- Frame that holds a touch screen in the top of a cleaning robot.
- Datum: the middle of the screen.
- The screen's raised face is 113.6 × 93.6 mm with 5 mm corners, and stands 2 mm above its body. The body, 132 × 104 mm, hangs behind the frame and is bonded to it.
- The frame lies in a recess of 190 × 122 mm, 3 mm deep, in a plastic cover. For the screen's body the cover is cut out 140 mm wide, from 54 mm behind the datum forward through the recess's front edge. The bumper's shell ends above the frame's front edge, about 19 mm higher.
- Four M5 screws with 9.5 mm heads go down into steel posts at ±82 mm sideways and ±50 mm lengthwise. They hold the frame and the cover together.
- Fingers touch it all day; splashes and detergent.
- 150 a year.

The screen's face stands 2 mm proud of its body, so a 2 mm sheet brings frame and glass level, with no step to collect dirt. Aluminium is stiff enough at that thickness to press the cover onto its posts, and powder coating protects it from detergent.

The outline is 188 × 120 mm, 1 mm smaller all round than the recess, and the frame's top ends 1 mm below the cover's surface. Its edge can't be caught at the back and the sides; only the screw heads stand proud. At the front, where the cover is cut away over 140 mm, a finger that slides under the bumper's shell can reach the edge, so there it relies on being tumbled and coated.

The opening is 114 × 94 mm, so the face has 0.2 mm of play on each side before coating, and about 0.12 mm after a coat of 0.08 mm. Behind it the screen's body overlaps the frame by 9 mm at the sides and 5 mm at top and bottom, which is the bonding surface.

The 5.5 mm holes lie in the 37 mm wide side strips, 13 mm clear of the screen's body, so a screw can't touch it. It is a flat laser-cut piece, short enough to be tumbled, which takes the sharpness off the edges before coating.

CAD program (build123d, mm):

```python
"""Bezel."""

from build123d import *

CUT = Mode.SUBTRACT
SIDES = (-1, 1)
CLEAR = {3: 3.4, 4: 4.5, 5: 5.5, 6: 6.6, 8: 9, 10: 11}  # ISO 273, medium
SCREEN_Y = 28
SCREEN_W = 114
SCREEN_H = 94
BEZEL_W = 188
BEZEL_H = 120
BEZEL_T = 2
BEZEL_SCREWS = [(s * 82, SCREEN_Y + k * 50) for s in SIDES for k in SIDES]


def holes(d, points):
    """Round holes in the sketch that is being drawn."""
    with Locations(*points):
        Circle(d / 2, mode=CUT)


with BuildPart() as bezel:
    with BuildSketch():
        RectangleRounded(BEZEL_W, BEZEL_H, 5)
        RectangleRounded(SCREEN_W, SCREEN_H, 5, mode=CUT)
        holes(CLEAR[5], [(x, y - SCREEN_Y) for x, y in BEZEL_SCREWS])
    extrude(amount=BEZEL_T)

result = bezel.part
```
